- Road wheel and idler of a small tracked robot, one piece for both places: 30,000 a year.
- It turns on a fixed steel pin of 2.5 mm. Datum: the end face of the hull stub that holds the pin. The pin's head, 3.6 mm across, begins 5.35 mm out.
- The stub is up to 3.6 mm in diameter. At the idler, the hull's next face lies 0.9 mm behind the datum and keeps within 3.0 mm of the axis; elsewhere the hull lies 2.3 mm behind the datum.
- A rubber track 6.7 mm wide runs over it, centred 2.55 mm out. Guide teeth in the track's middle are 1.7 mm wide and reach 1.0 mm inside the running surface. The wheel must keep the track from walking off.
- Neighbouring axes are 10 mm apart.
- About 300 rpm, unlubricated, with lint about. A finger may push with 15 N at the track's middle.

Thirty thousand a year calls for a moulding that needs no second operation. The wheel is ABS, 8.8 mm in diameter, which leaves 1.2 mm to the next one.

A groove 2.0 mm wide at its floor and 1.9 mm deep guides the track's teeth. Two split slides form it, and its sides lean 5 degrees so that they release. Both faces are dished to keep the walls near 1 mm. The inner dish also takes in the hull's stub, which brings the load closer to the pin's root. Six low ribs join hub and rim on the outside.

The hub is 5.05 mm long, so it floats 0.3 mm between stub and pin head. The bore is 2.7 mm, and 0.2 mm of play suits a dry, slow bearing in lint. At 7.0 mm wide, the wheel stands 0.3 mm proud of the track on the outside.

The model, in build123d:

```python
"""Wheel. Its z points outward from the rim's inner face, which lies 0.8 mm behind the stub's end face; TRACK_X and WHEEL_X count from the hull's middle."""

import math
from build123d import *

LEAD_IN = 0.3
ROOT_R = 0.3  # inside corners of mouldings
TRACK_X = 16.35
WHEEL_R, WHEEL_X, WHEEL_W = 4.4, 13.0, 7.0
WHEEL_HUB_R, WHEEL_HUB, WHEEL_RIM_R, WHEEL_WEB, WHEEL_RIBS = 2.25, (0.9, 5.95), 3.45, 1.0, 6  # dished faces
WHEEL_GROOVE_W, WHEEL_GROOVE_R, WHEEL_GROOVE_DRAFT = 2.0, 2.5, 5
AXLE_D = 2.5
AXLE_PLAY = 0.2
RIB = 0.95


def about(middle, size):
    return (middle - size / 2, middle + size / 2)


def turned(points, mode=Mode.ADD, roots=()):
    """An outline of (r, z) points, revolved about z; its corners at the heights in roots are rounded."""
    with BuildSketch(Plane.XZ) as outline:
        Polygon(*points, align=None)
        if roots:
            fillet([v for v in outline.vertices() if any(math.isclose(v.Y, z) for z in roots)], ROOT_R)
    revolve(outline.sketch, Axis.Z, mode=mode)


def wheel_groove():
    """Where the groove's sides meet the rim, along the wheel."""
    spread = (WHEEL_R - WHEEL_GROOVE_R) * math.tan(math.radians(WHEEL_GROOVE_DRAFT))
    return about(TRACK_X - WHEEL_X, WHEEL_GROOVE_W + 2 * spread)


root, mouth = about(TRACK_X - WHEEL_X, WHEEL_GROOVE_W), wheel_groove()
inner, outer = mouth[0] - WHEEL_WEB, mouth[1] + WHEEL_WEB
start, end = WHEEL_HUB
with BuildPart() as wheel:
    turned([(0, start), (WHEEL_HUB_R - 0.3, start), (WHEEL_HUB_R, inner), (WHEEL_RIM_R - 0.05, inner), (WHEEL_RIM_R, 0),
            (WHEEL_R - 0.15, 0), (WHEEL_R, 0.15), (WHEEL_R, mouth[0]), (WHEEL_GROOVE_R, root[0]), (WHEEL_GROOVE_R, root[1]), (WHEEL_R, mouth[1]),
            (WHEEL_R, WHEEL_W - 0.4), (WHEEL_R - 0.4, WHEEL_W), (WHEEL_RIM_R, WHEEL_W), (WHEEL_RIM_R - 0.05, outer),
            (WHEEL_HUB_R, outer), (WHEEL_HUB_R - 0.05, end), (0, end)], roots=(inner, *root, outer))
    with BuildSketch(Plane.XY.offset(outer)):
        with PolarLocations((WHEEL_HUB_R + WHEEL_RIM_R) / 2, WHEEL_RIBS):
            Rectangle(WHEEL_RIM_R - WHEEL_HUB_R + 2 * ROOT_R, RIB)
    extrude(amount=end - outer)
    r = (AXLE_D + AXLE_PLAY) / 2
    turned([(0, 0), (r, 0), (r, end - LEAD_IN), (r + 0.1, end), (0, end)], Mode.SUBTRACT)

result = wheel.part
```
